Each rotor arm of a large drone ends in a socket, and this part leads the arm's load from there into two thin plates, at z = 0 and z = 35. With x outward from the aircraft's axis, the socket's face is centred at x = 240.3, z = 54.9 and square to an arm that rises by 4.5 degrees; it takes four M4 screws at ±13 mm up and ±10 mm across, and a 4 mm key pin 15 mm above or below centre. Both plates take M4 screws at x = 84, y = ±20. Their 6 mm locating holes, also with M4 screws, are at y = ±20 and x = 162 in the lower plate (1 mm) and x = 150 in the upper (1.5 mm). The rotor lifts with 88 N, 565 mm outside the socket's face. A cable with a 16 × 8.3 mm plug runs through, and a round shell of 49 mm bore surrounds the face. 600 are made a year.

The face takes 88 N × 565 mm = 50 N m, which grows to about 57 N m at the outer plate screws: 0.8 kN on each. A hollow shape carries this lightly and leaves a way for the cable, so I cast it in A356 by lost wax. The foundry brings it to T6, because the as-cast alloy is too weak, and then faces and holes are milled.

- A box of 31 × 32 mm with 1.6 mm walls slopes down at 25 degrees from socket to plates. Between the plates it becomes two side webs.
- The nose is 8 mm thick, which gives the M4 threads two diameters. It is 39 mm high with rounded corners, to pass the 49 mm bore. Its 13 × 25 mm window passes the plug.
- Lugs 7 mm high carry the plate threads. The outer ones have 5.9 mm registers, just shorter than the plates are thick, so the screws still clamp.
- Two key holes let one casting serve either pin position.
- Holes in the webs, near mid-height, save mass where bending stress is low.

The model, in FreeCAD:

```python
"""Arm root. Leads an arm's moment from its socket down into floor plate and deck. x is the body's radius, and z = 0 the floor plate's top."""

import FreeCAD as App
import Part
from FreeCAD import Vector

RISE = 4.5
ARM_H = 36
FLOOR_T = 1
ROOT_H = 35
DECK_T = 1.5
ROOT_W, ROOT_DEPTH, ROOT_WALL, ROOT_SLOPE, ROOT_CORNER_R, ROOT_GAP = 31, 32, 1.6, 25, 4, 1
ROOT_INNER, ROOT_HEAD, ROOT_HEEL, ROOT_Y = 84, 150, 162, 20  # radii of its inner, upper outer and lower outer lugs
LUG_D = 9
LUG_H = 7
REGISTER_D = 5.9
HEEL_REGISTER, HEAD_REGISTER = FLOOR_T - 0.1, DECK_T - 0.1
NOSE_H, NOSE_T, NOSE_WINDOW, BOX_WINDOW, BOX_WINDOW_AT = 39, 8, (13, 25), (21, 22), (25, 52)
WEB_HOLE, WEB_HOLES_AT = 14, (102, 126)  # on the webs' neutral axis
NOSE_BOLTS = [(x, y) for x in (-13, 13) for y in (-10, 10)]
SOCKET_START = 241
KEY_R = 15
KEY_SLIP = 4.03
X, Y, Z = Vector(1, 0, 0), Vector(0, 1, 0), Vector(0, 0, 1)
ARM_AXIS = App.Placement(Vector(0, 0, ARM_H), App.Rotation(Y, -RISE))
NOSE = ARM_AXIS * App.Placement(Vector(SOCKET_START, 0, 0), App.Rotation(Y, 90))  # the root's face for the socket: z outward, x downward
ROOT_AXIS = App.Placement(NOSE.Base, App.Rotation(Y, 90 - ROOT_SLOPE))
ROOT_END = ROOT_INNER - LUG_D / 2
UPPER_LUGS, LOWER_LUGS = ([(x, y) for x in (ROOT_INNER, outer) for y in (-ROOT_Y, ROOT_Y)] for outer in (ROOT_HEAD, ROOT_HEEL))
SPACE = 400  # side of the boxes that trim the root


def rounded_bar(length, width, radius, bottom, top, placement, x=0):
    """A bar along the placement's z, with its four long edges rounded."""
    bar = Part.makeBox(length, width, top - bottom, Vector(x - length / 2, -width / 2, bottom))
    long_edges = [e for e in bar.Edges if abs(e.Vertexes[0].Z - e.Vertexes[1].Z) > 0.001]
    return bar.makeFillet(radius, long_edges).transformed(placement.toMatrix())


def side_profile(points, width):
    """A profile of (x, z) points, as wide as given and centred on y = 0."""
    corners = [Vector(x, -width / 2, z) for x, z in points]
    return Part.Face(Part.makePolygon(corners + corners[:1])).extrude(Vector(0, width, 0))


def lug_bar(x, z, height):
    """A pair of lugs at radius x, joined across the root."""
    r = LUG_D / 2
    outline = [
        Part.LineSegment(Vector(x + r, -ROOT_Y, z), Vector(x + r, ROOT_Y, z)),
        Part.Arc(Vector(x + r, ROOT_Y, z), Vector(x, ROOT_Y + r, z), Vector(x - r, ROOT_Y, z)),
        Part.LineSegment(Vector(x - r, ROOT_Y, z), Vector(x - r, -ROOT_Y, z)),
        Part.Arc(Vector(x - r, -ROOT_Y, z), Vector(x, -ROOT_Y - r, z), Vector(x + r, -ROOT_Y, z)),
    ]
    return Part.Face(Part.Wire([g.toShape() for g in outline])).extrude(Vector(0, 0, height))


def behind_nose():
    """All that lies inward of the nose plate."""
    space = Part.makeBox(SPACE, SPACE, SPACE, Vector(-SPACE / 2, -SPACE / 2, -NOSE_T - SPACE))
    return space.transformed(NOSE.toMatrix())


def root_room():
    """The way for the loom: between the webs, up the box and out through the nose."""
    width, depth, under_top = ROOT_W - 2 * ROOT_WALL, ROOT_DEPTH - 2 * ROOT_WALL, ROOT_H - ROOT_GAP - ROOT_WALL
    room = rounded_bar(depth, width, ROOT_CORNER_R - ROOT_WALL, -SOCKET_START, 0, ROOT_AXIS)
    room = room.common(behind_nose())
    window = rounded_bar(*NOSE_WINDOW, 3, -2 * NOSE_T, 2 * NOSE_T, ROOT_AXIS, x=-1)
    between_webs = side_profile([(0, -ROOT_H), (ROOT_HEEL, -ROOT_H), (ROOT_HEEL, under_top), (ROOT_HEAD - LUG_D, under_top), (ROOT_HEAD - LUG_D, 2 * ROOT_H), (0, 2 * ROOT_H)], width)
    return room.fuse(window).fuse(between_webs).removeSplitter()


def root_casting(stock=0.0):
    """The root before it is drilled; stock lies on the lugs' faces and on the nose."""
    reach = ROOT_HEEL - ROOT_END + 20
    root = rounded_bar(ROOT_DEPTH, ROOT_W, ROOT_CORNER_R, -reach, reach, ROOT_AXIS)
    root = root.common(behind_nose())
    root = root.common(Part.makeBox(SPACE, SPACE, SPACE, Vector(0, -SPACE / 2, ROOT_GAP)))
    root = root.fuse(rounded_bar(NOSE_H, ROOT_W, ROOT_CORNER_R + 2, -NOSE_T, stock, NOSE))
    root = root.fuse(side_profile([(ROOT_END, ROOT_GAP), (ROOT_HEEL, ROOT_GAP), (ROOT_HEEL + LUG_D / 2, LUG_H), (ROOT_HEEL + LUG_D / 2, ROOT_H - ROOT_GAP), (ROOT_END, ROOT_H - ROOT_GAP)], ROOT_W))
    root = root.removeSplitter()
    for places, face, way in ((LOWER_LUGS, 0, 1), (UPPER_LUGS, ROOT_H, -1)):
        for x in sorted({x for x, y in places}):
            root = root.fuse(lug_bar(x, face - way * stock, way * (LUG_H + stock)))
        root = root.removeSplitter()
    root = root.cut(root_room())
    for x in WEB_HOLES_AT:
        root = root.cut(Part.makeCylinder(WEB_HOLE / 2, 2 * ROOT_W, Vector(x, -ROOT_W, ROOT_H / 2), Y))
    for back in BOX_WINDOW_AT:
        across = ROOT_AXIS * App.Placement(Vector(0, 0, -back), App.Rotation(X, 90))
        root = root.cut(rounded_bar(*BOX_WINDOW, 6, -ROOT_W, ROOT_W, across))
    return root.removeSplitter()


root = root_casting()
for x, y in LOWER_LUGS[2:]:
    root = root.fuse(Part.makeCylinder(REGISTER_D / 2, HEEL_REGISTER, Vector(x, y, -HEEL_REGISTER)))
for x, y in UPPER_LUGS[2:]:
    root = root.fuse(Part.makeCylinder(REGISTER_D / 2, HEAD_REGISTER, Vector(x, y, ROOT_H)))
for x, y, z in [(x, y, 0) for x, y in LOWER_LUGS] + [(x, y, ROOT_H) for x, y in UPPER_LUGS]:
    root = root.cut(Part.makeCylinder(2, 2 * LUG_H + 2, Vector(x, y, z - LUG_H - 1)))
nose_holes = [(x, y, 2) for x, y in NOSE_BOLTS] + [(x, 0, KEY_SLIP / 2) for x in (-KEY_R, KEY_R)]
for x, y, radius in nose_holes:
    hole = Part.makeCylinder(radius, NOSE_T + 3, Vector(x, y, 0), -Z)
    root = root.cut(hole.transformed(NOSE.toMatrix()))

result = root.removeSplitter()
Part.show(result)
```
